- Hinge pin that joins a toy robot's shoe to a link of its leg; each robot takes four, or 400,000 a year.
- Datum: outer face of the shoe's rear cheek, z = 0, with the pin entering toward minus z.
- Shoe: ABS, two cheeks 2 thick, their outer faces at z = 0 and −16. Holes of 1.98, with a small cone at the rear mouth.
- Between the cheeks, in glass-filled nylon: for half of the pins an eye, 11.6 long, bore 2.15; for the others a fork, 8.8 wide, slot 2.15. The shoe rocks ±6.1° once a second.
- The pin goes in from the rear only. It must stay put in the shoe, without splitting the cheek, and must not stand out at the front.
- Worst load: 70 N sideways at the sole, 20 below the pins, which stand 8.5 apart. It puts about 180 N across the eye's pin and 165 N across the fork's.

The holes settle the diameter at 2.0. The fork's pin bends most: 83 N × 2.6 mm from fork to mid-cheek, over 0.79 mm³, is 270 MPa. Headed steel should bear that; to be tested. Cold heading makes head and point in one blow from C10C wire, with no waste, which suits 400,000 a year. Zinc keeps off rust.

The shank is 16 long, so it fills both cheeks and ends flush with the front one. Its tip is chamfered, 0.2 deep and 0.3 long, to find the eye and the second cheek.

A head 3.6 across and 0.9 high stops the pin at the rear cheek, so the press needs no depth setting. With only 0.02 of interference the smooth shank would creep out. The pin is therefore knurled under the head, over the thickness of the rear cheek: a straight knurl 2 long and 2.1 over its crests, which bite 0.06 into the hole's wall. It is rolled after heading and before the zinc. Its 16 grooves take in part of the ABS that the crests push aside, and the crests rise on a short slope, so they press their way in and don't shave the hole. The grooves leave a core of 1.82. The eye's pin loads it most: 90 N × 1.1 mm, over 0.59 mm³, is 170 MPa, less than the fork's pin bears in its smooth part. A trial pressing must show that the pin stays put and the cheek whole. The rest stays smooth, as a bearing for eye or fork with 0.15 of play.

The model, in build123d:

```python
"""Ankle pin. The knurl under its head holds it in the shoe's rear cheek."""

from build123d import *

LEAD = 0.3  # height of the chamfers at tip and head
PIN_D = 2
ANKLE_PIN_L = 16
ANKLE_PIN_HEAD = (3.6, 0.9)
KNURL_D, KNURL_L = 2.1, 2  # over the crests; the rear cheek's thickness
KNURL_GROOVES, KNURL_FLANK = 16, 0.2  # V grooves of 90 degrees


def pin_profile():
    (d, h), r = ANKLE_PIN_HEAD, PIN_D / 2
    return [(0, -ANKLE_PIN_L), (r - 0.2, -ANKLE_PIN_L), (r, LEAD - ANKLE_PIN_L), (r, -KNURL_L), (KNURL_D / 2, 0.1 - KNURL_L), (KNURL_D / 2, 0), (d / 2, 0), (d / 2, h - LEAD), (d / 2 - LEAD, h), (0, h)]


with BuildPart() as pin:
    with BuildSketch(Plane.XZ):
        Polygon(*pin_profile(), align=None)
    revolve(axis=Axis.Z)
    with BuildSketch():
        with PolarLocations(KNURL_D / 2, KNURL_GROOVES):
            Rectangle(KNURL_FLANK, KNURL_FLANK, rotation=45)
    extrude(amount=-KNURL_L - 0.1, mode=Mode.SUBTRACT)  # the grooves run out just past the crests, short of the eye

result = pin.part
```
